- Carries a robot's upright axis along its bridge. Datum: middle of the guide blocks' front faces; a along travel, s up, z forward.
- Four blocks at a ±17.65, s ±28, with M3 threads 15 (a) x 20 (s) apart, 3.5 deep.
- Behind it: a belt clamp on M3 at a -8.5 and 0.5, s -2.5; a flag on M3 at a 10 and 20, s -5.
- A fixed cover, 78 high, runs through it at z 14 to 23.
- The upright axis has its back at z 26: M5 at a ±14.5, s ±46.5, and 4 mm dowels at a 0, s ±46.5.
- At each end of travel a column stands at a 28. A pocket there admits only what lies behind z 9 and within s ±48, corner radius 3; its buffers stand at a 29.
- Load: 85 N down and 8 N m pitching forward. 300 a year.

The carriage must get round a fixed cover, so it is a channel: an 8 mm web behind the cover and a 10 mm wing above and below it. It is milled from one block of 6061-T6, so block seats and wing faces belong to the same piece. The wings are 83 mm apart, which leaves 2.5 mm on each side of the cover.

The web is 58 mm wide and meets the buffers. Its corners are cut back 6 by 9 mm to enter the columns' pockets. The wings are only 50 mm wide, so they stop 3 mm short of the columns.

The pitching load pulls 8,000 / 93 = 86 N on one pair of M5 screws. The weight bends each wing's root to 42.5 x 18 / 833 = 0.9 MPa. Reamed dowel holes fix the upright axis square to the travel. Counterbores 3 mm deep sink the M3 heads.

The model, in FreeCAD:

```python
"""X carriage. x runs along a and y along s; z = 0 lies 32 mm behind the guide blocks' front faces."""

import FreeCAD as App
import Part
from FreeCAD import Vector

RAIL_12_HOLES = (15, 20)  # miniature profile rail 12
CARRIAGE_LEVEL = 32
CARRIAGE_T = 8
Z_BACK_Y = 380
GAUGE, BLOCK_PITCH, CLAMP = 28, 35.3, -4
CLAMP_SCREWS = (-4.5, 4.5)
CLAMP_SCREW_S = -2.5
FLAG_SCREWS = (10, 20)
FLAG_SCREW_S = -5
X_CARRIAGE_W, X_CARRIAGE_CORNER, WING_W, WING_S, WING_T, WING_SCREW = 58, (6, 9), 50, 46.5, 10, 14.5
UP = Vector(0, 0, 1)
DOWN = Vector(0, 0, -1)
BOTH = (-1, 1)
COARSE = {3: 0.5, 4: 0.7, 5: 0.8, 6: 1}
CLEARANCE = {3: 3.4, 4: 4.5, 5: 5.5, 6: 6.6}
COUNTERBORE = {3: 6, 4: 8, 5: 9.5, 6: 11}
LEAD_IN = 0.4


def counterbored(size, at, along, depth, head_depth):
    return rods(CLEARANCE[size], at, along, depth) + rods(COUNTERBORE[size], at, along, head_depth)


def reamed(d, at, along, depth):
    """With a lead-in for the pin."""
    sink = d + 2 * LEAD_IN
    return rods(d, at, along, depth) + [Part.makeCone(sink / 2, 0, sink / 2, p, along) for p in at]


def tapped(size, at, along, depth, through=False):
    """A blind one is drilled three pitches deeper than its thread."""
    pitch = COARSE[size]
    holes = rods(size, at, along, depth)
    if not through:
        holes += rods(size - pitch, at, along, depth + 3 * pitch)
    return holes


def block(x, y, z):
    """A box between three pairs of limits."""
    return Part.makeBox(abs(x[1] - x[0]), abs(y[1] - y[0]), abs(z[1] - z[0]), Vector(min(x), min(y), min(z)))


def rods(d, at, along, length):
    """Cylinders that start at the given points."""
    return [Part.makeCylinder(d / 2, length, p, along) for p in at]


def span(size, middle=0):
    return middle - size / 2, middle + size / 2


def corners(pitch, z=0, middle=(0, 0)):
    return [Vector(middle[0] + i * pitch[0] / 2, middle[1] + j * pitch[1] / 2, z) for i in BOTH for j in BOTH]


DOWEL_IN = 6  # how deep a dowel is pressed


def block_screws(level):
    return [p for middle in corners((BLOCK_PITCH, 2 * GAUGE)) for p in corners(RAIL_12_HOLES, level, middle)]


def carriage_holes():
    top = CARRIAGE_LEVEL + CARRIAGE_T
    clamp_screws = [Vector(CLAMP + a, CLAMP_SCREW_S, top) for a in CLAMP_SCREWS]
    flag_screws = [Vector(a, FLAG_SCREW_S, top) for a in FLAG_SCREWS]
    return (counterbored(3, block_screws(top) + clamp_screws, DOWN, CARRIAGE_T, 3)
            + tapped(3, flag_screws, DOWN, CARRIAGE_T, True))


SADDLE_TOP = CARRIAGE_LEVEL + CARRIAGE_T
BEAM_Y = 438
WING_TOP = BEAM_Y - Z_BACK_Y
X_CARRIAGE_HOLES = (carriage_holes()
                    + tapped(5, corners((2 * WING_SCREW, 2 * WING_S), WING_TOP), DOWN, 11)
                    + reamed(4, [Vector(0, i * WING_S, WING_TOP) for i in BOTH], DOWN, DOWEL_IN + 0.5))


def x_carriage_blank():
    """Its corners are cut back to enter the columns' pockets."""
    w, h, (a, s) = X_CARRIAGE_W / 2, WING_S + WING_T / 2, X_CARRIAGE_CORNER
    half = [(w - a, -h), (w, s - h), (w, h - s), (w - a, h)]
    points = [Vector(x, y, CARRIAGE_LEVEL) for x, y in half + [(-x, -y) for x, y in half]]
    return Part.Face(Part.makePolygon(points + points[:1]))


carriage = x_carriage_blank().extrude(UP * (WING_TOP - CARRIAGE_LEVEL))
carriage = carriage.cut(block(span(X_CARRIAGE_W), span(2 * WING_S - WING_T), (SADDLE_TOP, WING_TOP)))  # the ribbed cover passes here
for i in BOTH:
    carriage = carriage.cut(block((i * WING_W / 2, i * X_CARRIAGE_W / 2), span(2 * WING_S + WING_T), (SADDLE_TOP, WING_TOP)))  # the wings stay short of the columns
carriage = carriage.removeSplitter()
for hole in X_CARRIAGE_HOLES:
    carriage = carriage.cut(hole)

result = carriage.removeSplitter()
Part.show(result)
```
